Two of these sit in the hinge lug of a drone's folding arm, one from each side. They guide the arm on its pin, and their outer faces are the brake that keeps it from swinging.
- Lug: 16 mm wide, bore 7 mm right through.
- Pin: 4.96 mm, hardened steel. Its 8 mm shoulder presses on one bush; the other bush rubs on an aluminium cheek with a 5 mm hole.
- Fork: 18.3 mm between cheeks; the lug is pushed in from the open side.
- Clamping force 1.8 kN, and at least 2 N m of friction from the pair.
- Across the pin: 430 N when the rotor pulls fully.
- Motion: a quarter turn by hand, a few times a day, without oil, outdoors.
- Quantity: 800 a year.

Dry rubbing against hardened steel and aluminium, moved slowly by hand, suits phosphor bronze. The part is round throughout, so it is turned, reamed and parted off from bar; a second chucking faces the flange.

A 10 mm flange, 1 mm thick, brings the pair to 18 mm over the lug and leaves 0.3 mm in the fork. The pin's shoulder touches about 22 mm² of it, so 1.8 kN gives some 80 MPa there. That is high, but acceptable for a joint that turns a few times a day. With a friction of 0.2 the two faces hold about 2.5 N m.

The body is 7.02 mm, a light press in the 7 mm bore, and 7 mm long, so the two leave 2 mm between them in the lug. Over 14 mm of bore the 430 N comes to 6 MPa. A 0.5 mm chamfer on the flange's rim leads the lug into the fork.

The model, in CadQuery:

```python
"""Bush. Runs free on the pin; its flange is the hinge's friction face, and its chamfer leads the lug into the fork."""

import cadquery as cq

LEAD = 0.5  # lead-in chamfer
PIN_D = 5
BUSH_D = 7
BUSH_L = 7
BUSH_FLANGE = 10
BUSH_FLANGE_T = 1
BUSH_TIGHT = 0.02


def bush_profile(tight, flange):
    """From the pressed end to the underside of the flange."""
    r = (BUSH_D + tight) / 2
    return [(r - 0.3, -BUSH_L), (r, 0.3 - BUSH_L), (r, 0), (flange / 2, 0)]


r, rim = PIN_D / 2, BUSH_FLANGE / 2
bush = (
    cq.Workplane("XZ")
    .polyline(
        [
            (r, -BUSH_L),
            *bush_profile(BUSH_TIGHT, BUSH_FLANGE),
            (rim, BUSH_FLANGE_T - LEAD),
            (rim - LEAD, BUSH_FLANGE_T),
            (r + 0.2, BUSH_FLANGE_T),
            (r, BUSH_FLANGE_T - 0.2),
        ]
    )
    .close()
    .revolve(360, (0, 0, 0), (0, 1, 0))
)

result = bush
```
